Close the back of a robot's head. Datum: the ear axis, x across, y back, z up.

The crown ends at y 0, with straight sides at x ±134 from z -95 to 95, and arcs above and below that reach ±125 in the middle. Corners have 8 mm radii. The crown's last 3 mm is thinned from inside to 1.2 mm. Round side panels meet you on 35 degree cones, radius 90.5 at x ±134. An oval top insert, 141 x 100 mm, centred at z 118 and falling 4 degrees to the back, sits on a 45 degree seat, and has an upright flat 6 mm wide at its back, at y 50.2. The neck column, 35 mm thick, needs a slot back to y 49, 44 mm wide at y 0 and narrowing to 38 mm at its end, with 17 mm corners.

Metal cheeks offer M3 threads at x ±84, y 80, z ±14, screwed from behind. Electronics inside give off 10 W. A guest leaning on the crown may put 200 N on your edge beside the insert. The computer is reached from here. 1,500 a year.

I carry the crown's end section round the ear axis by half a turn. That gives a smooth dome which meets the crown all along the seam, and a double curve is stiff for its 2.5 mm wall. It is moulded in ABS, which suits a visible white cover at this volume.

A lip about 1.1 mm thick reaches forward under the crown's thinned edge, with 0.15 mm of play. It lines up both surfaces, and hides the inside behind the 0.3 mm seam.

Four sunk wells run in from the back to the cheeks at y 80. With the side panels off and four screws out, the shell comes away and the computer is open. The holes are 4 mm to allow for shrinkage.

Twelve slots of 38 x 3 mm, six above the screws and six below, let warm air out high and cool air in low. The openings for ears and insert keep 0.3 mm gaps. Whether the edge beside the insert bears 200 N is to be tested.

The model, in build123d:

```python
"""Head rear shell."""

from functools import cache
from math import copysign, radians, tan
from build123d import *

WALL = 2.5
SEAM = 0.3
LAP, LAP_GAP = 3, 0.15  # half laps behind the seams
DRAFT = 1
WELL_D, WELL_WALL = 11.5, 2  # sunk seat of an M3 screw
M3_CLEAR = 3.4
M3_WIDE = 4  # in mouldings whose screws lie far apart
HOOD = [(0, 134, 125, 95, 95, 8, 8), (-45, 132.5, 122.5, 88, 94, 10, 19), (-90, 130, 117, 80, 92.5, 12, 28)]
INSERT_W, INSERT_L, INSERT_Z, INSERT_LEAN = 141, 100, 118, 4  # its rim lies about this height, and falls to the back by so many degrees
SIDE_R = 90.5
SIDE_X = 134
NECK_SLOT = [(-19, -61, 17), (19, -61, 17), (22, 0), (19, 49, 17), (-19, 49, 17), (-22, 0)]
CHEEK_X = 70
CHEEK_BACK = 80
CHEEK_FIX = (CHEEK_X + 14, 26)
NAPE_FIX_Z = 14
X, Y, Z = Vector(1, 0, 0), Vector(0, 1, 0), Vector(0, 0, 1)


def four(x, y, z=0):
    return [Vector(i * x, j * y, z) for i in (1, -1) for j in (-1, 1)]


def across(y):
    """A sketch plane at y whose axes are x and z."""
    return Plane.XZ.offset(-y)


def outline(points, plane=Plane.XY):
    """A face through (u, v) or (u, v, corner radius)."""
    face = Face(Wire.make_polygon([p[:2] for p in points]))
    for u, v, *radius in points:
        if radius:
            face = face.fillet_2d(radius[0], [face.vertices().sort_by_distance((u, v, 0))[0]])
    return plane * face


def peg(at, way, d, length, draft=0):
    """A round of diameter d at its start, which widens along its way by the draft."""
    plane = Plane(at, z_dir=way)
    if not draft:
        return Solid.make_cylinder(d / 2, length, plane)
    return Solid.make_cone(d / 2, d / 2 + length * tan(radians(draft)), length, plane)


def pad(plane, w, h, r, length, draft=0):
    """A rounded block that rises from a plane and widens by the draft."""
    grow = length * tan(radians(draft))
    ends = [outline([(i * (w / 2 + g), j * (h / 2 + g), r + g) for i, j in ((1, 1), (-1, 1), (-1, -1), (1, -1))], plane.offset(z)) for z, g in ((0, 0), (length, grow))]
    return Solid.make_loft([end.outer_wire() for end in ends], True) if draft else Solid.extrude(ends[0], plane.z_dir * length)


def well(foot, way, length, share=0):
    """A sunk screw seat: its outside (share 0) or its hollow (share 1)."""
    return peg(foot + way * WALL * share, way, WELL_D - 2 * WELL_WALL * share, length, DRAFT)


def well_hollow(foot, way, length, hole=M3_CLEAR):
    return well(foot, way, length, 1) + peg(foot, way, hole, WALL)


def barrel(y, wide, high, upper, lower, upper_r, lower_r, depth=0):
    """A section of the head: straight sides between two arcs."""
    wide, high, upper, lower = wide - depth, high - depth, upper - 0.6 * depth, lower - 0.7 * depth
    with BuildSketch(across(y)) as section:
        with BuildLine():
            ThreePointArc((-wide, upper), (0, high), (wide, upper))
            Line((wide, upper), (wide, -lower))
            ThreePointArc((wide, -lower), (0, -high), (-wide, -lower))
            Line((-wide, -lower), (-wide, upper))
        make_face()
        fillet(section.vertices().group_by(Axis.Y)[-1], upper_r - depth)
        fillet(section.vertices().group_by(Axis.Y)[0], lower_r - depth)
    return section.sketch.face()


@cache
def nape_skin(depth=0):
    with BuildPart() as nape:
        revolve(barrel(*HOOD[0], depth).split(Plane.XY, Keep.BOTTOM), Axis.X, 180)
    return nape.part


def ear_seams(gap=0):
    return [peg(X * side * (SIDE_X - 20), X * side, 2 * (SIDE_R - 20 * tan(radians(35)) + gap), 70, 35) for side in (1, -1)]


@cache
def insert_seam(gap=0):
    """The insert's seat of 45 degrees, with an upright flat at the back for the insert's own gate."""
    rim = Plane.XY.offset(INSERT_Z).rotated((-INSERT_LEAN, 0, 0))
    seat = Solid.make_loft([Wire([Edge.make_ellipse(INSERT_W / 2 + z + 1.4 * gap, INSERT_L / 2 + z + 1.4 * gap, rim.offset(z))]) for z in (-20, 30)], True)
    return seat + pad(Plane((0, INSERT_L / 2 - 10, INSERT_Z - 10)), 6 + 2 * gap, 20.4 + 2 * gap, 0.5, 10)


def neck_slot(gap=0):
    return Solid.extrude(outline([(x + copysign(gap, x), y + gap * y / 50, *r) for x, y, *r in NECK_SLOT], Plane.XY.offset(-100)), Z * -80)


def head_lap(depth, length):
    """A section of the head, from its seam forward."""
    return Solid.extrude(Pos(Y * SEAM) * barrel(*HOOD[0], depth), Y * -length)


NAPE_FEET = [Vector(p.X, CHEEK_BACK, p.Y) for p in four(CHEEK_FIX[0], NAPE_FIX_Z)]
NAPE_PAD = Vector(28, SEAM, 0.7 - HOOD[0][2])

with BuildPart() as shell:
    add([well(p, Y, 45) for p in NAPE_FEET])
    add(nape_skin(WALL / 3), mode=Mode.INTERSECT)
    add(nape_skin() - nape_skin(WALL))
    split(bisect_by=across(SEAM), keep=Keep.BOTTOM)
    with Locations(NAPE_PAD):  # a flat for the gate beside the neck
        Box(9, 2.5, 2, align=(Align.CENTER, Align.MIN, Align.MIN))
    add(head_lap(WALL / 2 + LAP_GAP / 2, LAP) - head_lap(WALL - 0.05, LAP))
    add([*ear_seams(SEAM), insert_seam(SEAM), neck_slot(), *(well_hollow(p, Y, 45, M3_WIDE) for p in NAPE_FEET)], mode=Mode.SUBTRACT)
    with BuildSketch(across(CHEEK_BACK)):  # vents
        with Locations((0, 34), (0, -34)), GridLocations(44, 8, 2, 3):
            SlotOverall(38, 3)
    extrude(amount=-50, mode=Mode.SUBTRACT)

result = shell.part
```
